Our drone's pocket remote has one button, pressed by thumb to stop the flight. Design the cap.

It rests on a small tactile switch. Take the top of the switch's key as z 0: the key is 2 mm across, needs 3.5 N and moves 0.25 mm. The switch's body is 5.1 mm square, with its top at z −0.4. The shell above has a hole of 10.2 mm through its roof, which runs from z 1.2 to 2.1. Raised segments round the hole reach z 2.4. Below the roof there is a round recess, 12.4 mm across.

The cap is put in from below and must not come out through the hole, rattle the switch on, or be pressed by a flat object in a pocket. An angry thumb gives 20 N. Quantity: 200,000 a year.

To keep flat objects from pressing it, the cap's top lies at z 2.0, which is 0.4 mm below the raised segments. It is 9.8 mm across, with 0.2 mm of play all round in the hole.

A flange, 11.6 mm across and 0.9 thick, traps it under the roof with 0.7 mm of overlap on each side. 0.3 mm stays free above the flange, so the shell never holds the switch down.

The thumb's force goes through a pin in the middle, as wide as the key at its end: 20/3.14 = 6.4 MPa, which ABS carries easily. Round the pin the cap is hollow under a 1 mm roof, and six ribs, 0.9 mm wide, brace it for a press near the edge. They stop 0.25 mm above the pin's end, so that only the pin meets the key.

It is moulded with the gate on the flange's edge, where the mark is hidden.

CAD program (build123d, mm):

```python
"""Remote button."""

from build123d import *

BOARD_T = 0.8
REMOTE_SEAM = 3.6
REMOTE_BOARD_TOP = REMOTE_SEAM + BOARD_T
BUTTON_D = 9.8
BUTTON_TOP = 7.9
BUTTON_FLANGE_D = 11.6
BUTTON_FLANGE_T = 0.9
BUTTON_PIN, BUTTON_RIB = 2.4, 0.9
TACT_H = 1.5
TACT_KEY_D = 2
TACT_TRAVEL = 0.25
BUTTON_Z = REMOTE_BOARD_TOP + TACT_H
UP = (Align.CENTER, Align.CENTER, Align.MIN)


def section(points, plane=Plane.XZ):
    """A closed outline. A point with a third number is reached along an arc of that radius, clockwise if positive."""
    with BuildSketch(plane) as sketch:
        with BuildLine():
            for a, b in zip(points, points[1:] + points[:1]):
                if len(b) > 2:
                    RadiusArc(a[:2], b[:2], b[2])
                else:
                    Line(a[:2], b)
        make_face()
    return sketch.sketch


r, h = BUTTON_D / 2, BUTTON_TOP - BUTTON_Z
with BuildPart() as button:
    revolve(section([(0, 0), (TACT_KEY_D / 2, 0), (BUTTON_PIN / 2, h - 1), (r - 1.05, h - 1), (r - 1, 0), (BUTTON_FLANGE_D / 2, 0), (BUTTON_FLANGE_D / 2, BUTTON_FLANGE_T), (r, BUTTON_FLANGE_T),
                     (r - 0.03, h - 0.3), (r - 0.33, h, -0.3), (0, h)]), Axis.Z)
    with Locations((0, 0, TACT_TRAVEL)), PolarLocations(0, 3):
        Box(BUTTON_D - 1.5, BUTTON_RIB, h - 0.5 - TACT_TRAVEL, align=UP)

result = button.part
```
